Storage racks locate our drone by a metal post on each arm. Your part is the base that joins post to arm. Datum: the post's axis, on the arm's top face.

The arm is 4 mm thick and 14.6 mm across at this place. It has 2.2 mm holes at 5 mm to either side of the axis, and a 3.2 mm hole on the axis. The post has an M3 stud that reaches 3.6 mm below this part's top face, and a ring terminal lies between them. The rack may push 10 N sideways, 13.8 mm above this part, in any direction.

Toward the motor a cable tie's head begins 5.7 mm from the axis. There is no room for nuts on top, beside the terminal. The part must conduct. It sees dew and showers. 12,000 a year.

With nuts ruled out on top, all threads go into the part itself: M3 in the middle for the post, and M2 at 10 mm pitch for screws that come up through the arm.

A thickness of 3.04 mm gives six turns of M3. The stud's last half millimetre runs into the arm's clearance hole.

The outline is a 14.6 × 6.6 mm bar, as long as the arm is wide there, with an 8.6 mm round boss in the middle. The boss matters when the rack pushes along the arm. The moment is 10 × 16.8 = 168 N mm, and with 4.3 mm of reach the two screws share 39 N.

Aluminium 6061-T6 conducts and resists weather. The blank is laser-cut from stock 3 mm sheet, which is 0.04 mm under the drawn thickness and still gives the six turns, then drilled and tapped in a jig, since threads need truer holes than the laser leaves.

CAD program (CadQuery, mm):

```python
"""Contact flange."""

import cadquery as cq

EAR_PITCH = 10
FLANGE_L, FLANGE_W, FLANGE_BOSS_D, FLANGE_T, FLANGE_R = 14.6, 6.6, 8.6, 3.04, 2.2
POST_STUD_D = 3

flange = (
    cq.Workplane("XY")
    .rect(FLANGE_W, FLANGE_L)
    .extrude(FLANGE_T)
    .edges("|Z")
    .fillet(FLANGE_R)
    .union(cq.Workplane("XY").circle(FLANGE_BOSS_D / 2).extrude(FLANGE_T))
    .edges("|Z")
    .filter(lambda e: 1 < abs(e.Center().y) < FLANGE_BOSS_D / 2)
    .fillet(FLANGE_R)
)

result = (
    flange.faces(">Z")
    .workplane(origin=(0, 0, FLANGE_T))
    .hole(POST_STUD_D)  # M3
    .rarray(1, EAR_PITCH, 1, 2)
    .hole(2)  # M2
)
```
